Four number wheels in a small lock must each click into ten positions and hold there, yet turn under a fingertip. This part does that for all four. Datum: lock axis and the rotor's floor, on which it lies.

The wheels are 14 mm across and 3.8 wide. Their axes are 8.3 above the floor at y = ±8.25, their middles at x = ±4.2. Each rim has ten notches, 0.4 deep with a 1.6 radius. Two pegs, 2 across, stand on the floor at y = ±13. The cap's two bosses press down at y = ±18.5, each round an M3 screw. A spring and a stem, 6 across, move up and down in the centre. The cap's inside wall is about 22 from the axis.

It works dry or greased, in a car's heat and cold, for 8,000 openings. 3,000 a year.

One strip can serve all four wheels if it lies flat and sends up a finger at each. I cut and form it from 0.3 mm hard 301 stainless, which doesn't rust in a damp car.

Two tabs run out under the bosses, which clamp it, and two holes fit the pegs. A 7 mm hole clears the centre. Each finger is 2.4 mm wide and has a rounded nose at the height of the wheel's axis, with flanks at 35° to ride out of a notch either way.

The nose is preloaded by 0.4 mm and lifts another 0.4 over the rim. Taken as an upright strip 8.15 mm long, it then sees 3 × 190,000 × 0.3 × 0.8 / (2 × 8.15²) = 1,030 MPa. That is high even for hard strip. The base gives a little and lowers it, but the life has to be tested. A 0.4 mm strip would reach 1,370.

The model, in CadQuery:

```python
"""Detent spring. Drawn free: each nose stands in its wheel's notch by the preload."""

from math import cos, radians, sin, tan
import cadquery as cq

WHEEL_D = 14
WHEEL_X = 4.2
ROW_Y = 8.25
WHEEL_Z = 16.3
CLICK_DEEP = 0.4
FLOOR_TOP = 8
SCREW_Y = 18.5
SCREW_HOLE = 3.4
DETENT_T, DETENT_R, FINGER_W, FINGER_LEAN, FLANK, TAB = 0.3, 1.2, 2.4, 35, 2.5, (5, 43)  # noses greased
DETENT_W, DETENT_HOLE, FINGER_ROOT, PRELOAD = 2 * WHEEL_X + FINGER_W, 7, 13.5, 0.4
PEG_Y = 13
PEG_D = 2
NOSE_Y = ROW_Y + WHEEL_D / 2 - CLICK_DEEP - PRELOAD + DETENT_R + DETENT_T - (DETENT_R + DETENT_T / 2) / cos(radians(FINGER_LEAN))
NOSE_UP = WHEEL_Z - FLOOR_TOP
FINGER_Y, FLANK_UP = NOSE_Y + FLANK * sin(radians(FINGER_LEAN)), FLANK * cos(radians(FINGER_LEAN))
FINGER = [(FINGER_Y, DETENT_T / 2), (FINGER_Y, NOSE_UP - FLANK_UP), (NOSE_Y, NOSE_UP), (FINGER_Y, NOSE_UP + FLANK_UP)]
DETENT_PATH = [(-y, z) for y, z in reversed(FINGER)] + FINGER


def folded(plane, path, t, radius):
    """Section of a bent sheet, from the corners of its middle line and its inside radius."""
    points = [cq.Vector(*p) for p in path]
    runs = [(b - a).normalized() for a, b in zip(points, points[1:])]

    def side(offset):
        shifts = [cq.Vector(0, 0, 1).cross(run) * offset for run in runs]
        line = [points[0] + shifts[0]]
        for i, corner in enumerate(points[1:-1]):
            setback = (radius + t / 2) * tan(runs[i].getAngle(runs[i + 1]) / 2)
            line.append(corner - runs[i] * setback + shifts[i])
            line.append(corner + runs[i + 1] * setback + shifts[i + 1])
        line.append(points[-1] + shifts[-1])
        return [(p.x, p.y) for p in line]

    there, back = side(t / 2), side(-t / 2)[::-1]
    section = plane.moveTo(*back[-1])
    for line in (there, back):
        section = section.lineTo(*line[0])
        for start, end in zip(line[1:-1:2], line[2:-1:2]):
            section = section.lineTo(*start).tangentArcPoint(end, relative=False)
        section = section.lineTo(*line[-1])
    return section.close()


def detent_plate():
    """The flat of the spring, with two tabs that the knob's bosses clamp."""
    tabs = cq.Workplane("XY").rect(*TAB).extrude(DETENT_T).edges("|Z").fillet(1)
    return (
        cq.Workplane("XY")
        .rect(DETENT_W, 2 * FINGER_ROOT)
        .extrude(DETENT_T)
        .union(tabs)
        .faces(">Z")
        .workplane(origin=(0, 0, 0))
        .pushPoints([(0, -SCREW_Y), (0, SCREW_Y)])
        .hole(SCREW_HOLE)
        .faces(">Z")
        .workplane(origin=(0, 0, 0))
        .pushPoints([(0, -PEG_Y), (0, PEG_Y)])
        .hole(PEG_D + 0.1)
    )


detent = detent_plate()
for x in (-WHEEL_X, WHEEL_X):
    plane = cq.Workplane("YZ").workplane(offset=x)
    fingers = folded(plane, DETENT_PATH, DETENT_T, DETENT_R).extrude(FINGER_W / 2, both=True)
    detent = detent.union(fingers)
detent = detent.cut(cq.Workplane("XY").circle(DETENT_HOLE / 2).extrude(DETENT_T))

result = detent
```
